Three hollow polyethylene (HDPE) shells of an ice caddy are filled with rigid foam, each through a round 16 mm hole in a flat part of its 3 mm wall. This part closes the hole for good after the foam has cured. It must keep wash water out of the foam and may stand up to 3 mm above the wall; nothing limits it sideways within 20 mm of the hole's centre. Foam lies directly behind the wall, so it should not reach deeper than the wall's inner face. It carries no load beyond knocks in cleaning. With three per caddy, 9,000 are needed a year.

Foam and wash water both argue for a permanent joint, and HDPE welds to HDPE, so I mould the plug in the same plastic and spin-weld it. A 26 mm flange overlaps the hole by 5 mm all round, which gives the weld its width. It is 1.6 mm thick, low enough to stay out of the way.

A spigot of 15.9 mm centres the plug in the 16 mm hole while it spins. The flange sinks by about 0.5 mm as the weld melts, so a 3 mm spigot, as long as the wall is thick, would end that much too deep, in the foam. At 2 mm long it ends about 2.5 mm deep, 0.5 mm short of the wall's inner face. I make it a hollow ring with a wall of about 1.5 mm, close to the flange's thickness, so that no thick core sinks as it cools. The plug is injection moulded, with the mould parting under the flange, and the ring tapers slightly to release.

The plug needs a grip for spinning: a driver would slip on a round, smooth flange. So the top of the flange has four radial ribs, 8 mm long, 1.5 mm wide and 1.2 mm high, starting 3.5 mm from the centre, and the driver needs slots to match. The plug then stands 2.8 mm above the wall before welding and about 2.3 mm after it, within the 3 mm allowed.

The part in FreeCAD (millimetres):

```python
"""Foam plug."""

import FreeCAD as App
import Part
from FreeCAD import Vector

SKIN = 3
PLUG_D, PLUG_FLANGE, PLUG_T = 16, 26, 1.6
SPIGOT_L = SKIN - 1  # the weld sinks the plug by about 0.5, and foam lies right behind the skin
RIB_START, RIB_L, RIB_W, RIB_H = 3.5, 8, 1.5, 1.2  # the driver turns the plug by these ribs

r = PLUG_D / 2
rib_mid = RIB_START + RIB_L / 2


def circles(shape, radius):
    return [e for e in shape.Edges
            if isinstance(e.Curve, Part.Circle) and abs(e.Curve.Radius - radius) < 1e-4]


profile = Part.makePolygon([Vector(x, 0, z) for x, z in [
    (0, 0),
    (r - PLUG_T, 0),
    (r - PLUG_T + 0.1, -SPIGOT_L),
    (r - 0.15, -SPIGOT_L),
    (r - 0.05, 0),
    (PLUG_FLANGE / 2, 0),
    (PLUG_FLANGE / 2 - 0.2, PLUG_T),
    (0, PLUG_T),
    (0, 0),
]])
plug = Part.Face(profile).revolve(Vector(0, 0, 0), Vector(0, 0, 1), 360)
plug = plug.makeFillet(0.5, circles(plug, r - PLUG_T))
plug = plug.makeFillet(0.8, circles(plug, PLUG_FLANGE / 2 - 0.2))

ribs = []
for mid in (-rib_mid, rib_mid):
    ribs.append(Part.makeBox(RIB_L, RIB_W, RIB_H, Vector(mid - RIB_L / 2, -RIB_W / 2, PLUG_T)))
    ribs.append(Part.makeBox(RIB_W, RIB_L, RIB_H, Vector(-RIB_W / 2, mid - RIB_L / 2, PLUG_T)))

result = plug.multiFuse(ribs).removeSplitter()
Part.show(result)
```
